- Joins a robot's forearm tube to the housing of its first wrist joint, on one axis.
- Tube end: 75 mm outside, bored to 67.5 mm for 17 mm. Six M3 screws and a 3 mm dowel come in radially, 8 mm from its end.
- Housing mouth: 73 mm outside, with a socket 66 mm across and 9 mm deep. Six M3 screws and a 3 mm dowel come in radially, 4.25 mm from its face.
- The faces of tube and housing stand 4 mm apart.
- Seen along the axis, both rings of screws start at 30°. The tube's dowel is at 0°, the housing's at 180°.
- A cable bundle and its plugs pass through the middle while the arm is put together.
- Up to 28 N m in bending or twist. 40 a year.

Two bores of different size have to share one axis, which makes this a turned part. I use aluminium 6061-T6 bar, anodised.

A 4 mm flange sets the distance between tube and housing. On one side a 16 mm spigot enters the tube; on the other, one of 8.5 mm enters the 9 mm socket, so the flange seats before the spigot bottoms. Both spigots are 0.08 mm smaller than their bores. The flange is 77 mm across and stands 1 mm proud of the tube.

The bore is 55 mm right through, for the cables and their plugs. That leaves walls of about 6 mm, enough for M3 threads. At 28 N m the thinner spigot sees only about 2 MPa.

Each end has six tapped holes and one reamed 3.03 mm hole for its dowel. With the dowels at 0° and 180°, the wrist can be fitted in one position only.

CAD program (CadQuery, mm):

```python
"""Wrist collar."""

import cadquery as cq

SPIGOT_PLAY = 0.08
LEAD_IN = 0.5
SPIGOT_R, SPIGOT = 33, 8.5
CUP_R = 27.5
RING_M, RING_N = 3, 6
DOWEL_D = 3
FORE_TUBE_D = 75
WRIST_COLLAR = 4
WRIST_COLLAR_IN = 16
FORE_SEAT_BORE = 67.5


def radial_hole(d, z, angle):
    """A hole from the axis out through the wall on one side."""
    return (
        cq.Workplane("YZ", origin=(0, 0, z))
        .circle(d / 2)
        .extrude(FORE_TUBE_D / 2)
        .rotate((0, 0, 0), (0, 0, 1), angle)
    )


def spigot_holes(z):
    """Tapped holes round a spigot, half a step off the x axis."""
    return [radial_hole(RING_M, z, (k + 0.5) * 360 / RING_N) for k in range(RING_N)]


def clock_hole(z, angle):
    """A radial dowel through socket and spigot lets a link go on in one position only; it is tight in the socket, and is driven through to part them."""
    return radial_hole(DOWEL_D + 0.03, z, angle)


def make_wrist_collar():
    inside = (
        cq.Workplane("XY")
        .circle((FORE_SEAT_BORE - SPIGOT_PLAY) / 2)
        .extrude(-WRIST_COLLAR_IN)
        .faces("<Z").edges().chamfer(0.8)
    )
    flange = (
        cq.Workplane("XY")
        .circle(FORE_TUBE_D / 2 + 1)
        .extrude(WRIST_COLLAR)
        .faces("<Z").edges().chamfer(LEAD_IN)
        .faces(">Z").edges().chamfer(1.5)
    )
    spigot = (
        cq.Workplane("XY", origin=(0, 0, WRIST_COLLAR))
        .circle(SPIGOT_R - SPIGOT_PLAY / 2)
        .extrude(SPIGOT)
        .faces(">Z").edges().chamfer(0.8)
    )
    collar = (
        flange.union(inside).union(spigot)
        .faces(">Z").workplane(origin=(0, 0, 0))
        .hole(2 * CUP_R)
        .edges(cq.selectors.RadiusNthSelector(0)).chamfer(LEAD_IN)
    )

    in_tube, in_stub = -WRIST_COLLAR_IN / 2, WRIST_COLLAR + SPIGOT / 2
    holes = [
        *spigot_holes(in_tube), clock_hole(in_tube, 0),
        *spigot_holes(in_stub), clock_hole(in_stub, 180),
    ]
    for hole in holes:
        collar = collar.cut(hole)
    return collar


result = make_wrist_collar()
```
